A spring balancer sits in a steel can whose front cap must come off. This part gives the can's open end something for the cap to screw to.

1. Can: mild steel tube, 270 outside, 6 wall; the part is joined to its end for good.
2. Cap: eight M10 screws on a 282 circle, each standing 21 out of the cap's underside.
3. The springs push the cap off with 25 kN at most. They still press on it when the screws have left their threads, so it is put on and taken off in a press.
4. Springs and their plate, 246 across, go in through this part.
5. The can swings between two turret walls 302 apart, centred between them. The part must pass between them, and may be larger in other directions.
6. Yearly need: 200.

The difficulty is room. The screws' circle is 282, and a round ring with 8.5 mm of metal outside the threads would be 309 across, too wide for the 302 gap.

An octagon solves this. It is 290 across its flats, which face the walls with 6 mm to spare on each side. The eight screws sit at the corners, which are rounded to R30 and reach 154.5 from the centre.

The bore is 252, so the 246 spring pack passes with 3 mm all round, and 10 mm of metal remains inside the threads.

Mild steel S235 welds readily to the can. The plate is 25 thick, so the screws' 21 mm are all in thread; each carries 25 / 8 = 3.1 kN from the springs. Outline and bore are laser cut, the threads are tapped right through, and the ring is tumbled to take off its sharp edges before welding.

The threads come out of the underside only 141 - 5 - 135 = 1 mm outside the can's wall, and a weld all round the can would run into them. So the ring is welded on from outside in eight runs of 80 mm between the holes, which leaves 26 mm free at each hole. With a throat of 3.5 the runs carry 25 000 / (8 x 80 x 3.5) = 11 MPa, which is little. The program draws the ring before it is welded, and notes the runs beside the holes.

The part in OpenSCAD (millimetres):

```openscad
/*
Can ring.

z runs along the can from the axis on which it swings: the can ends at z = 272, where the ring begins. The two walls lie at x = -151 and x = 151.
*/

$fn = 96;
eps = 0.01;

function bolt_circle(d, count, first = 0.5) =
    [for (k = [0 : count - 1]) let (angle = 360 * (k + first) / count) d / 2 * [cos(angle), sin(angle)]];

CAN_Z = [-200, 272];
CAP_FLATS = 290;
CAP_CORNER = 30;
CAN_RING_Z = [CAN_Z[1], 297];
CAN_RING_BORE = 252;
CAP_BOLTS = bolt_circle(282, 8);
CAP_SCREW = 10;
// The threads come out 1 mm outside the can's wall, so the ring is welded on from outside in eight runs of 80, throat 3.5, each midway between two holes

module flats(count, across, radius = 0) {
    offset(r = radius)
        offset(delta = -radius)
            polygon(bolt_circle(across / cos(180 / count), count));
}

module can_ring() {
    height = CAN_RING_Z[1] - CAN_RING_Z[0];

    translate([0, 0, CAN_RING_Z[0]])
        difference() {
            linear_extrude(height)
                flats(8, CAP_FLATS, CAP_CORNER);

            translate([0, 0, -eps])
                cylinder(d = CAN_RING_BORE, h = height + 2 * eps, $fn = 360);

            // cap screws
            for (spot = CAP_BOLTS)
                translate([spot[0], spot[1], -eps])
                    cylinder(d = CAP_SCREW, h = height + 2 * eps);
        }
}

can_ring();
```
